This part closes the rear of a robot elbow's gear room and carries what turns there. Positions are sideways and upward from the hollow main shaft's axis; depths run backward from the joint with the housing.

- Main shaft: bearing 60 × 78 × 10 from 2 to 12 mm, pushed toward the joint by its preload; then a 2 mm circlip and a lip seal 60 × 78 × 5.
- Idler: bearing 10 × 22 × 6 at (31.7, -71.3), flush with the joint; about 0.9 kN at peak.
- Motor at (-9.6, -100.2): 50 mm pilot, four M4 screws on a 70 mm circle, pinion hub 22 mm across.
- Housing: end face 178 mm wide, from 88 mm above the axis to 146 below; 6 mm pins at (-57, 56) and (56, -128). Its casting is left raw, 3 mm proud of the joint, lower than 138 mm below the axis, and beyond -5 mm sideways already lower than 122. Between -59 and -15 mm sideways a raw 13 mm fillet joins this face to the neck, whose top runs backward 137 mm below the axis.
- Wire feeder: three M6 screws at 62 mm sideways, 40 mm apart, the middle one level with the axis.
- Coupler of the sensor cable: two M4 screws at (-68, -4) and (-68, 12).
- Grease inside, spatter outside. 300 a year.

Three shafts have to keep their distances here, so one piece, milled from 6061 plate, carries both bearing seats and the motor's pilot.

The main shaft's stack sets the thickness. A 2 mm lip, 10 mm of bearing, 2 of circlip and 5 of seal, with small gaps, fill 20 mm. The lip is bored to 72 mm and stands on the joint side, where the preload pushes the outer ring. The idler's seat is blind and leaves 13 mm of metal behind its bore's relief, which keeps the grease in.

One housing pin enters a reamed hole and the other a slot that points at the first. The cover is thus located without fighting small errors in the pins' spacing. Nine M6 screws round the rim press the joint together; their heads are sunk 7 mm. Feeder, motor and coupler screw into threads in the plate. A 26 mm opening lets the pinion's hub through, and the outer rim is bevelled 2 mm.

Under the motor, a 6 mm pocket in the joint side clears the housing's raw face by 3 mm. The neck's fillet sets its depth: with a 4 mm pocket, the plate's lower edge would clear the fillet by only 0.1 mm, less than a casting strays, and could hold the joint open. 6 mm gives 1.9 mm at the fillet, and leaves 3 mm of metal over the motor's screw holes.

The part in CadQuery (millimetres):

```python
"""Gear cover. x runs from the outer face (62) to the joint (82) and on into the housing; y is sideways, z up. The main shaft (J4) has its axis at y = 0, z = 200."""

import math
import cadquery as cq

ELBOW_RISE = 200
K5 = 0.01  # interference of a bearing ring
SLOT_PLAY, SLOT_RUN = 0.02, 1  # a second dowel's slot: wider than the pin, and free to each side along it
PITCH = {4: 0.7, 6: 1}
TAP_DRILL = {4: 3.3, 6: 5}
CLEARANCE = {6: 6.6}
COUNTERBORE = {6: 11}


def polar(radius, angle, centre):
    return (centre[0] + radius * math.cos(math.radians(angle)), centre[1] + radius * math.sin(math.radians(angle)))


def heading(a, b):
    return math.degrees(math.atan2(b[1] - a[1], b[0] - a[0]))


def ring(d, count, first, centre):
    return [polar(d / 2, first + 360 * k / count, centre) for k in range(count)]


STAY_T = 4.76
J4_AT = (0, ELBOW_RISE)
ELBOW_BACK = 62
ELBOW_JOINT = 82
THICKNESS = ELBOW_JOINT - ELBOW_BACK
IDLER_ANGLE, J4_MOTOR_ANGLE = -66, 215
IDLER_AT = polar(1 * (140 + 16) / 2, IDLER_ANGLE, J4_AT)
J4_MOTOR_AT = polar(0.8 * (112 + 14) / 2, J4_MOTOR_ANGLE, IDLER_AT)
J4_REAR_BEARING_X = 70
IDLER_BEARING_X = 76
GEAR_COVER_BOLTS = [(32, 277), (-32, 277), (-77, 232), (-77, 168), (-44, 128), (34, 73), (78, 74), (80, 166), (78, 231)]
COVER_DOWELS = [(-57, 256), (56, 72)]
COUPLER_AT = (-54, 204)

# Tapped holes in the outer face: thread, reach of the screws into the cover, centres
J4_MOTOR_BOLTS = (4, 16 - 8, ring(70, 4, 45, J4_MOTOR_AT))
FEEDER_BOLTS = (6, 20 - (4 + STAY_T + 2), [(62, z) for z in (160, 200, 240)])
COUPLER_BOLTS = (4, 10 - 3, ring(16, 2, 90, (COUPLER_AT[0] - 14, COUPLER_AT[1])))

outer = cq.Workplane("YZ", origin=(ELBOW_BACK, 0, 0))
joint = cq.Workplane("YZ", origin=(ELBOW_JOINT, 0, 0))

# Plate with rounded corners and a bevelled outer rim
cover = (
    cq.Workplane("YZ", origin=(ELBOW_BACK, 0, 0))
    .polyline([(37, 286), (-37, 286), (-86, 235), (-86, 167), (-54, 122), (-44, 71), (-10, 71), (-2, 64), (88, 64), (88, 233)])
    .close()
    .extrude(THICKNESS)
    .edges("|X").fillet(8)
    .faces("<X").edges().chamfer(2)
)

# Motor pilot and main bearing bores, with their leads
cover = (
    cover
    .copyWorkplane(outer).moveTo(*J4_MOTOR_AT).circle(50 / 2).cutBlind(3)
    .copyWorkplane(outer).moveTo(*J4_AT).circle(78 / 2).cutBlind(J4_REAR_BEARING_X + 10 - ELBOW_BACK)
    .faces("<X").edges("%CIRCLE").filter(lambda e: e.radius() > 20).chamfer(0.5)
)

# Idler bearing bore, with its lead
cover = (
    cover
    .copyWorkplane(joint).moveTo(*IDLER_AT).circle((22 - K5) / 2).cutBlind(IDLER_BEARING_X - ELBOW_JOINT)
    .faces(">X").edges("%CIRCLE").filter(lambda e: e.radius() > 10).chamfer(0.5)
)

# Recesses beyond the bores
cover = (
    cover
    .copyWorkplane(joint).moveTo(*IDLER_AT).circle(18 / 2).cutBlind(75 - ELBOW_JOINT)
    .copyWorkplane(outer).moveTo(*J4_MOTOR_AT).circle(26 / 2).cutBlind(THICKNESS)
    .copyWorkplane(outer).moveTo(*J4_AT).circle(72 / 2).cutBlind(THICKNESS)
)

# Counterbored holes for the cover's own screws
cover = (
    cover
    .copyWorkplane(outer).pushPoints(GEAR_COVER_BOLTS).circle(COUNTERBORE[6] / 2).cutBlind(7)
    .copyWorkplane(outer).pushPoints(GEAR_COVER_BOLTS).circle(CLEARANCE[6] / 2).cutBlind(THICKNESS)
)

for d, reach, at in (FEEDER_BOLTS, J4_MOTOR_BOLTS, COUPLER_BOLTS):
    thread = reach + 2 * PITCH[d]
    cover = (
        cover
        .copyWorkplane(outer).pushPoints(at).circle(d / 2).cutBlind(thread)
        .copyWorkplane(outer).pushPoints(at).circle(TAP_DRILL[d] / 2).cutBlind(thread + 2 * PITCH[d])
    )

# Dowel hole, and a slot that points at it
wide = 6 + SLOT_PLAY
cover = (
    cover
    .copyWorkplane(joint).moveTo(*COVER_DOWELS[0]).circle(6 / 2).cutBlind(-11)
    .copyWorkplane(joint).moveTo(*COVER_DOWELS[1]).slot2D(wide + 2 * SLOT_RUN, wide, heading(*COVER_DOWELS)).cutBlind(-11)
)

# clears the housing's raw face and the neck's fillet
pocket = (
    cq.Workplane("YZ", origin=(ELBOW_JOINT - 6, 0, 0))
    .moveTo((-60 + 4) / 2, (50 + 79) / 2)
    .rect(4 + 60, 79 - 50)
    .extrude(6)
    .edges("|X").fillet(8)
)

result = cover.cut(pocket)
```
